This is the upright at the free edge of a tall cupboard door, 1,266 mm high, behind a 3 mm skin. Zero is the free edge, the lower end and the skin's back. The frame is 19 mm thick. Top and bottom rails meet the stile with 8 mm dowels, entering 13 mm, 9.5 behind the skin, 20 and 44 from each end. A lock 48 × 106 mm sits on the inner face, from 1 to 49 in. Its 16 mm barrel comes through 25 in, 571 up, with 3 × 25 mm screws 12 to either side and 44 above and below, through 12 mm of case. Rod guides 1 mm thick take 3 × 16 mm screws 37 in, 18 and 38 from each end. A child may pull the locked door, putting 200 N on this edge, 690 up. We build 200 a year.

The lock reaches 49 mm in from the edge, so I make the stile 60 mm wide. That leaves 11 mm beside the case and seats all the screws in solid wood.

Beech sawn from planed strip, 60 × 19 × 1,266 mm, has the stiffness along the grain. Suppose only the rods at the two ends held the locked door. The 200 N would then give 52 N m at the keyhole, where 43.5 mm of width is left: about 20 N/mm², well within beech's strength.

The keyhole is 16.5 mm, for 0.5 mm of play round the barrel. The 2.1 mm pilot holes are 14 mm deep for the lock and 16 for the guides, so none breaks through to the skin. A jig places all the holes, and the piece is painted.

CAD program (OpenSCAD, mm):

```openscad
// Door lock stile, drawn in its place in the door.
//
// x runs from the door's hinge edge, so the free edge is at x = 460;
// y runs from the skin's outer face, so the skin's back is at y = 3;
// z runs up from the lower end.

$fn = 96;
eps = 0.01;

HEIGHT = 1460;
CUPBOARD_W = 525;
FOOT_H = 75;
STEP = 12;
MOULD_H = 30;
STILE_W = 30;
RAIL_H = 50;
DIVIDER_H = 22;
SLACK = 1;
SILL_Z = FOOT_H + RAIL_H;
TALL_Z = HEIGHT - STEP - MOULD_H;
DOORWAY = CUPBOARD_W - 2 * STILE_W;
HEAD_Z = TALL_Z - DIVIDER_H;  // top of the doorway
DOWEL_D = 8;
SHALLOW = 13;
LOCK_SCREW = [3, 25];
SLEEVE_SCREW = [3, 16];
PILOT = [[3, 2.1], [3.5, 2.5], [4, 2.8]];
DOOR_GAP = 2.5;
DOOR_T = 22;
SKIN_T = 3;
DOOR_FRAME = 60;
DOOR_Z = SILL_Z + DOOR_GAP;
DOOR_W = DOORWAY - 2 * DOOR_GAP;
DOOR_H = HEAD_Z - DOOR_GAP - DOOR_Z;
DOOR_DOWELS = [for (z = [20, 44]) [(DOOR_T + SKIN_T) / 2, z]];
LOCK_Z = 571;
LOCK_T = 12;
BACKSET = 24;
KEYHOLE = 16.5;
LOCK_HOLES = [for (x = [-12, 12], z = [-44, 44]) [x, z]];
ROD_X = DOOR_W - BACKSET - SLACK;
SLEEVE_T = 1;
SLEEVE_Z = [28, DOOR_H - 28];
SLEEVE_HOLES = [for (z = [-10, 10]) [-12, z]];

// Diameter and depth, for a screw that has already passed so far through another piece.
function pilot_size(screw, passed) = [lookup(screw[0], PILOT), screw[1] - passed + 1];

LOCK_SCREWS = [for (p = LOCK_HOLES) [ROD_X + p[0], LOCK_Z + p[1]]];
SLEEVE_SCREWS = [for (z = SLEEVE_Z, p = SLEEVE_HOLES) [ROD_X + p[0], z + p[1]]];
DOOR_JOINTS = [for (p = DOOR_DOWELS, z = [p[1], DOOR_H - p[1]]) [p[0], z]];

lock_pilot = pilot_size(LOCK_SCREW, LOCK_T);
sleeve_pilot = pilot_size(SLEEVE_SCREW, SLEEVE_T);

// Holes bored from the inner edge, at [y, z] points.
module edge_holes(points, d, depth) {
    for (p = points)
        translate([DOOR_W - DOOR_FRAME - eps, p[0], p[1]])
            rotate([0, 90, 0])
                cylinder(d = d, h = depth + eps);
}

// Holes bored from the back, at [x, z] points.
module back_holes(points, d, depth) {
    for (p = points)
        translate([p[0], DOOR_T + eps, p[1]])
            rotate([90, 0, 0])
                cylinder(d = d, h = depth + eps);
}

difference() {
    translate([DOOR_W - DOOR_FRAME, SKIN_T, 0])
        cube([DOOR_FRAME, DOOR_T - SKIN_T, DOOR_H]);

    // dowels
    edge_holes(DOOR_JOINTS, DOWEL_D, SHALLOW);

    // keyhole
    back_holes([[ROD_X, LOCK_Z]], KEYHOLE, DOOR_T);

    // lock screws
    back_holes(LOCK_SCREWS, lock_pilot[0], lock_pilot[1]);

    // sleeve screws
    back_holes(SLEEVE_SCREWS, sleeve_pilot[0], sleeve_pilot[1]);
}
```
